- A robot's swivel must turn 180° each way and then stop hard. This loose lever lets the turret's dog pass the middle and jams it at 182°.
- Datum: the lever's pivot, 340 mm from the swivel axis; x points to that axis, and z = 0 is the base's face.
- Pivot: a shoulder screw of 15.96 mm, with 25.5 mm between the base's face and the head.
- Dog: 196 to 228 mm from the swivel axis, 40 wide, z −6 to 30.
- Two lugs on the base stop the lever at 22° either way. They bear from 68 to 104 mm along it, with ends rounded 8. At z = 0 their faces lie 17.5 mm off its centre line.
- At the stop the dog presses about 118 mm from the pivot with 25 kN.
- Dusty hall, seldom moved. One per robot, 800 a year.

The lugs fix the width at 35 and the pivot screw fixes the height at 25, which leaves 0.5 of play to swing freely. Both are stock sizes of bright flat bar, so the lever is a sawn length with one hole.

It reaches 155 from the pivot, past the dog's whole track, and 20 behind it. The lug's flat ends 96 out, so the dog's 25 kN overhangs it by about 22 mm. That bends the bar with 550 N m. On 25 x 35² / 6 = 5,104 mm³ this is 108 MPa, well inside S355. A sudden blow at full speed would be worse and needs a test.

The bore is reamed to 16 right through, 0.04 over the screw. The bar's ends are drawn square, but the dog does meet one of them. After a stop the lever is left lying against a lug. When the dog next comes from that side, it first strikes the corner of the long end, which then slides along its face. As drawn that corner is sharp and would dig into the dog, so both upright edges of the long end must be rounded to 5 mm before the lever is made. The short end can stay square. Paint keeps rust off, but must be kept out of the bore, where a coat of 0.05 would use up more than the play.

The part in FreeCAD (millimetres):

```python
"""Stop lever."""

import FreeCAD as App
import Part
from FreeCAD import Vector

LEVER = (175, 35, 25)
LEVER_TAIL = 20
PIVOT_D = 16

length, width, height = LEVER
lever = Part.makeBox(length, width, height, Vector(-LEVER_TAIL, -width / 2, 0))
pivot = Part.makeCylinder(PIVOT_D / 2, height + 1, Vector(0, 0, -0.5))
lever = lever.cut(pivot)

result = lever
Part.show(result)
```
